- Drives a strain wave gear: takes torque from a belt pulley and bends a thin gear oval through a flexible bearing.
- Datum: the housing's outer face, z = 0; the pulley is on the -z side.
- Pulley: 14 mm bore, 25 mm hub, 5 mm key, M5 end screw, 200 N belt pull at mid-hub.
- Seal for a 15 mm shaft, z = 0.1 to 5.1.
- Ball bearing 15 × 32 × 9 mm from z = 8.5. It holds the shaft both ways against 230 N.
- Ball bearing 10 × 22 × 6 mm from z = 38.2, free to slide in its housing.
- Flexible bearing, 45 mm bore, inner ring 6.4 mm wide, centred at z = 32. It must stand 0.3 mm out on one axis and 0.3 mm in on the other, true to the ball bearings.
- Room: 23 mm across between the seal and the first ball bearing; a 32 mm bore to z = 21.5, in which the bearing's circlip leaves 25 mm free from z = 17.6 to 18.8; then 60 mm across to z = 38.8; closed floor at z = 45.
- 2.2 Nm at peak, 5,500 rpm at most. Grease must reach both sides of the flexible bearing.
- 1,500 a year.

An error in the oval's position goes straight into the teeth, so cam and shaft are one piece of 42CrMo4. It is turned from tempered bar. Cam and keyway are milled, the seal track is hardened, and journals, seal track and cam are ground between the same centres. On the seal track the wheel doesn't travel along the shaft, as a spiral would pump grease past the lip.

The cam's mean diameter is 45.02 mm, tight in the flexible bearing, with axes of 45.62 and 44.42 mm. The oval itself keys the bearing's inner ring. A 47.5 mm flange stops the bearing on one side and a snap ring groove holds it on the other. A small cone leads it over the long axis. Four 5 mm holes let grease through.

The journals are 0.004 mm over 15 and 10 mm for a light press. The seal track is 14.97 mm, so the front bearing slides over it without scoring it. A shoulder and a circlip groove fix that bearing both ways.

The pulley end is 14 mm with a closed keyway 21.5 mm long and 3 mm deep. Its M5 thread carries a countersink that also serves as the grinding centre. This end is 24 mm long, from z = -25 to the step at z = -1. If it were as long as the pulley's 25 mm hub, the end screw's washer could land on the shaft and leave the pulley loose endways. Being 1 mm shorter, it lets the washer press the hub against the step.

The model, in build123d:

```python
"""Input shaft. Z = 0 is level with the housing's outer face; the cam's long axis is Y."""

import math
from collections import namedtuple
from build123d import *

EDGE = 0.3  # broken edges
LEAD = 0.5  # lead-in chamfers
RELIEF_W, RELIEF_DEEP = 1.1, 0.2  # run-out grooves for the grinding wheel
M3 = 3
M4 = 4
M5 = 5
TAP_DRILL = {M3: 2.5, M4: 3.3, M5: 4.2}
WAVE = 0.3  # the cam stands out by this on its long axis and in on its short one
FLEX_BORE = 60
DRILL_PAST = 2.5  # tap drill beyond the full thread
FRONT_BEARING, FRONT_BEARING_AT = (15, 32, 9), 8.5  # 6002, held both ways in housing and shaft against the cam's thrust
REAR_BEARING, REAR_BEARING_AT = (10, 22, 6), 38.2  # 6900, floating on a wave washer
WAVE_BEARING, WAVE_BEARING_AT = (45, FLEX_BORE, 9), 27.5
SHAFT_SEAL = (15, 25, 5)
JOURNAL_GRIP = 0.004  # k5
FRONT_JOURNAL_D, REAR_JOURNAL_D = FRONT_BEARING[0] + JOURNAL_GRIP, REAR_BEARING[0] + JOURNAL_GRIP
SEAL_TRACK_D = SHAFT_SEAL[0] - 0.03  # the 6002 slides over it without scoring it
Circlip = namedtuple("Circlip", "groove_d groove_w thick back lug eye")
SHAFT_CLIP = Circlip(14.3, 1.1, 1, 2.2, 3.6, 1.7)  # DIN 471 15 x 1
FRONT_BEARING_END_AT, SHAFT_CLIP_AT = FRONT_BEARING_AT + FRONT_BEARING[2], FRONT_BEARING_AT - SHAFT_CLIP.groove_w
SHAFT_D, SHAFT_OUT, SHAFT_USABLE, SHAFT_CHAMFER = 14, 25, 24, 1  # 1 shorter than the pulley's hub, so that the end screw clamps the hub
STEP_RELIEF_W = 0.5  # the narrow grooves in front of the seal track and of the cam
END_SINK_D = 6.6
END_THREAD_L = 10
KEY_W, KEYWAY_L, KEYWAY_DEEP, KEYWAY_START = 5, 21.5, 3, 1.5
KEYWAY_W = KEY_W - 0.03  # P9
FRONT_SHOULDER_D, SHOULDER_W, REAR_SHOULDER_D = 19, 5, 12.5
BODY_D, BODY_FILLET = 28, 1.2
CAM_D = WAVE_BEARING[0] + 0.02  # mean diameter: tight in the flexible bearing, which its oval also keys
CAM_W, CAM_FLANGE_D, CAM_FLANGE_W = 6.4, 47.5, 1.5
CAM_LEAD_D, CAM_LEAD = 44.6, 0.7  # a cone that leads the flexible bearing over the long axis
SNAP_GROOVE_D = 42.8
SNAP_GROOVE_W = 1.6
LAND_D, LAND_W = 44, 0.9
CAM_HOLES, CAM_HOLE_D, CAM_HOLE_PCD = 4, 5, 36  # grease passes through them
CENTRE_D = 3  # 60 degree centre for grinding
WAVE_MID_AT = WAVE_BEARING_AT + WAVE_BEARING[2] / 2
CAM_AT = WAVE_MID_AT - CAM_W / 2
SHAFT_END_AT = REAR_BEARING_AT + REAR_BEARING[2]
KEY_SEAT = Plane((KEYWAY_DEEP - SHAFT_D / 2, 0, KEYWAY_START + KEYWAY_L / 2 - SHAFT_OUT), x_dir=(0, 0, 1), z_dir=(-1, 0, 0))


def rims(part, *places):
    """The circular edges about the axis at these (diameter, z)."""
    return [e for e in part.edges().filter_by(GeomType.CIRCLE) for d, z in places
            if abs(2 * e.radius - d) < 1e-3 and (e.arc_center - Vector(0, 0, z)).length < 1e-3]


def ring(outside, bore=0):
    with BuildSketch(mode=Mode.PRIVATE) as sketch:
        Circle(outside / 2)
        if bore:
            Circle(bore / 2, mode=Mode.SUBTRACT)
    return sketch.sketch


def level(z):
    return Plane.XY.offset(z)


def section(points, rounds=()):
    """Half a section through the axis from (diameter, z) corners; rounds: (corner's index, radius)."""
    with BuildSketch(mode=Mode.PRIVATE) as sketch:
        Polygon(*[(d / 2, z) for d, z in points], align=None)
        for index, radius in rounds:
            fillet(sketch.vertices().sort_by_distance((points[index][0] / 2, points[index][1], 0))[0], radius)
    return Plane.XZ * sketch.sketch


def circle_of(pcd, count, angle=0):
    """The (x, y) of evenly spaced holes."""
    turns = [math.radians(angle + 360 * k / count) for k in range(count)]
    return [(pcd / 2 * math.cos(t), pcd / 2 * math.sin(t)) for t in turns]


CAM_HOLE_XY = circle_of(CAM_HOLE_PCD, CAM_HOLES, 45)


def holes(places, d, z, depth):
    """Plain holes from the level z, toward +Z or (negative depth) toward -Z."""
    with BuildSketch(level(z), mode=Mode.PRIVATE) as sketch:
        with Locations(*places):
            Circle(d / 2)
    extrude(sketch.sketch, depth, dir=(0, 0, 1), mode=Mode.SUBTRACT)


def blind_threads(places, size, z, length):
    """Tapped blind holes from the level z: the thread, and the tap drill beyond it."""
    holes(places, size, z, length)
    holes(places, TAP_DRILL[size], z, length + math.copysign(DRILL_PAST, length))


def oval(d):
    """Half axes (x, y) of a circle of the diameter d as the cam bends it."""
    return d / 2 - WAVE, d / 2 + WAVE


step, shoulder = SHAFT_USABLE - SHAFT_OUT, FRONT_BEARING_END_AT
flange, cam_end = CAM_AT - CAM_FLANGE_W, CAM_AT + CAM_W
land = cam_end + SNAP_GROOVE_W
with BuildPart() as shaft:
    for d, start, end in [(SHAFT_D, -SHAFT_OUT, step), (SEAL_TRACK_D, step, SHAFT_CLIP_AT), (SHAFT_CLIP.groove_d, SHAFT_CLIP_AT, FRONT_BEARING_AT),
                          (FRONT_JOURNAL_D, FRONT_BEARING_AT, shoulder), (FRONT_SHOULDER_D, shoulder, shoulder + SHOULDER_W),
                          (BODY_D, shoulder + SHOULDER_W, flange), (CAM_FLANGE_D, flange, CAM_AT), (SNAP_GROOVE_D, cam_end, land),
                          (LAND_D, land, land + LAND_W), (REAR_SHOULDER_D, land, REAR_BEARING_AT), (REAR_JOURNAL_D, land, SHAFT_END_AT)]:
        extrude(level(start) * ring(d), end - start)
    with BuildSketch(level(CAM_AT)):
        Ellipse(*oval(CAM_D))
    extrude(amount=CAM_W)
    lead_d = CAM_LEAD_D + 2 * CAM_LEAD
    revolve(section([(CAM_LEAD_D, cam_end), (lead_d, cam_end), (lead_d, cam_end - CAM_LEAD)]), Axis.Z, mode=Mode.SUBTRACT)
    fillet(rims(shaft, (BODY_D, flange)), BODY_FILLET)
    chamfer(rims(shaft, (SHAFT_D, -SHAFT_OUT)), SHAFT_CHAMFER)
    chamfer(rims(shaft, (BODY_D, shoulder + SHOULDER_W), (REAR_JOURNAL_D, SHAFT_END_AT)), LEAD)
    chamfer(rims(shaft, (SEAL_TRACK_D, step), (CAM_FLANGE_D, flange), (LAND_D, land + LAND_W)), EDGE)
    for d, start, width in [(SHAFT_D, step, -STEP_RELIEF_W), (FRONT_JOURNAL_D, shoulder, -RELIEF_W), (REAR_JOURNAL_D, REAR_BEARING_AT, RELIEF_W)]:
        extrude(level(start) * ring(d + 1, d - 2 * RELIEF_DEEP), width, mode=Mode.SUBTRACT)
    extrude(level(CAM_AT) * ring(CAM_FLANGE_D, LAND_D), STEP_RELIEF_W, mode=Mode.SUBTRACT)
    holes(CAM_HOLE_XY, CAM_HOLE_D, flange, land + LAND_W - flange)
    blind_threads([(0, 0)], M5, -SHAFT_OUT, END_THREAD_L)
    revolve(section([(0, -SHAFT_OUT), (END_SINK_D, -SHAFT_OUT), (0, END_SINK_D * math.sin(math.radians(60)) - SHAFT_OUT)]), Axis.Z, mode=Mode.SUBTRACT)
    revolve(section([(0, SHAFT_END_AT), (CENTRE_D, SHAFT_END_AT), (0, SHAFT_END_AT - CENTRE_D * math.sin(math.radians(60)))]), Axis.Z, mode=Mode.SUBTRACT)
    with BuildSketch(KEY_SEAT):
        SlotOverall(KEYWAY_L, KEYWAY_W)
    extrude(amount=KEY_W, mode=Mode.SUBTRACT)

result = shaft.part
```
